- Clamps a clutch hub to a plain 60 mm shaft, h6 or j6, without a key. It must hold 1,600 Nm, and come off again without a puller.
- Measure z from the bush's inner end. The hub's bore is a 1:10 cone, 67.76 mm at its mouth, narrowing inwards; the hub's end face is at z = 38.
- That face has six M10 holes on an 84 mm circle, tapped 16.5 mm deep, the first at 30°. Between them it is solid.
- Six M10 × 30 screws, tightened to 30 Nm, pull about 106 kN together.
- Everything, heads included, must end before z = 73.
- Clean shaft, lightly oiled cone, indoors.
- 400 a year.

To grip, the bush must close on the shaft, so it has a 1 mm slit along its whole length. It is turned from 42CrMo4, hardened to 40 HRC, and ground in bore and cone while still round. The wire cuts the slit last.

The sleeve's wall grows from 2 mm near the tip to 4 mm. With friction 0.12 on the cone and 0.10 on the shaft, the screws give 106 kN / (0.05 + 0.12) × 0.10 × 0.030 m, about 1,870 Nm. A drier cone would give less.

The 102 × 10 mm flange stays 8 mm clear of the hub, so the screws' pull always goes into the cone. They still enter 12 mm of thread. Where they bend the sleeve, at the flange, it thickens to 71.5 mm; this starts 3 mm outside the hub.

Three M10 threads between the clearance holes let the same screws push against the hub to free the cone.

CAD program (build123d, mm):

```python
"""Taper bush."""

from build123d import *

SHAFT_D = 60  # H7, for a plain h6 or j6 shaft
BREAK = 0.5
M10 = 10
M10_CLEAR = 11
CLAMP_CIRCLE, CLAMP_SCREWS, CLAMP_START = 84, 6, 30
BUSH_D = 102
BUSH_W = 10
CONE_L = 46
CONE_TIP_D = 64
TAPER = 1 / 10
HAUNCH_D, HAUNCH_L, ROOT_R = 71.5, 5, 0.5  # thickens the sleeve where the screws bend it
SLIT_W, JACK_SCREWS, JACK_START = 1, 3, 60
BUSH_L = CONE_L + BUSH_W
FROM_LEFT = (Align.MIN, Align.CENTER)


def cone_d(z):
    """The diameter of the bush's cone, z from its tip."""
    return CONE_TIP_D + TAPER * z


def half_section(*corners):
    """A turned piece's half section, from corners given as (diameter, z)."""
    Polygon(*[(d / 2, z) for d, z in corners], align=None)


def circles(piece, *corners):
    """The edges of a turned piece at corners given as (diameter, z)."""
    return [edge for edge in piece.edges().filter_by(GeomType.CIRCLE) for d, z in corners
            if abs(2 * edge.radius - d) + abs(edge.arc_center.Z - z) < 1e-3]


with BuildPart() as bush:
    with BuildSketch(Plane.XZ):
        half_section((SHAFT_D, 0), (CONE_TIP_D, 0), (cone_d(CONE_L - HAUNCH_L), CONE_L - HAUNCH_L), (HAUNCH_D, CONE_L),
                     (BUSH_D, CONE_L), (BUSH_D, BUSH_L), (SHAFT_D, BUSH_L))
    revolve(axis=Axis.Z)
    fillet(circles(bush, (HAUNCH_D, CONE_L)), ROOT_R)
    chamfer(circles(bush, (SHAFT_D, 0), (CONE_TIP_D, 0), (BUSH_D, CONE_L), (BUSH_D, BUSH_L), (SHAFT_D, BUSH_L)), BREAK)
    with PolarLocations(CLAMP_CIRCLE / 2, CLAMP_SCREWS, CLAMP_START):
        Hole(M10_CLEAR / 2)
    with PolarLocations(CLAMP_CIRCLE / 2, JACK_SCREWS, JACK_START):
        Hole(M10 / 2)
    with BuildSketch():
        Rectangle(BUSH_D, SLIT_W, align=FROM_LEFT)
    extrude(amount=BUSH_L, mode=Mode.SUBTRACT)

result = bush.part
```
